- Keeps the inner rings of two ball bearings apart on the fixed axle of a band saw's upper wheel.
- Axle: 19.99 mm in diameter. It doesn't turn.
- Bearings: shielded 6304. Their outer rings rest against circlips in the wheel's hub, with exactly 14 mm between the two bearings. The inner rings have a 20 mm bore with 1 mm corner radii, and are 30.2 mm across at the shoulder. The shields begin just outside that.
- The circlips turn with the wheel and leave a 45 mm opening.
- An M16 nut clamps the first inner ring, this part and the second inner ring against a collar of the axle.
- Fitted by hand; it sees only bearing grease and a little oil mist.
- 400 a year.

The nut's whole clamping force passes through this ring, so its length decides how the bearings run. It is 14 mm, the same as the distance between the outer rings. If it were shorter, the nut would draw the inner rings together and load the balls sideways.

I turn it from C45 bar, with both ends square to the bore, and oil it.

The 20.5 mm bore slips over the axle without help. The outside is 28 mm, which stays 1.1 mm inside the edge of the inner rings all round. It therefore can't touch the shields, and the circlips turn 8.5 mm clear of it.

All edges have 0.5 mm chamfers. With the rings' corner radii, that leaves a contact face from 22 to 27 mm across, or 192 mm², at each end.

The model, in OpenSCAD:

```openscad
// Bearing spacer.

$fn = 96;

UPPER_BEARING = [20, 30.2, 52, 15, 7];  // 6304-2Z
UPPER_HUB_L = 44;
AXLE_COLLAR_D = 28;


module bush(bore, outside, high, edge = 0.5) {
    inner = bore / 2;
    outer = outside / 2;
    rotate_extrude()
        polygon([
            [inner + edge, 0],
            [outer - edge, 0],
            [outer, edge],
            [outer, high - edge],
            [outer - edge, high],
            [inner + edge, high],
            [inner, high - edge],
            [inner, edge]
        ]);
}


bush(UPPER_BEARING[0] + 0.5, AXLE_COLLAR_D, UPPER_HUB_L - 2 * UPPER_BEARING[3]);
```
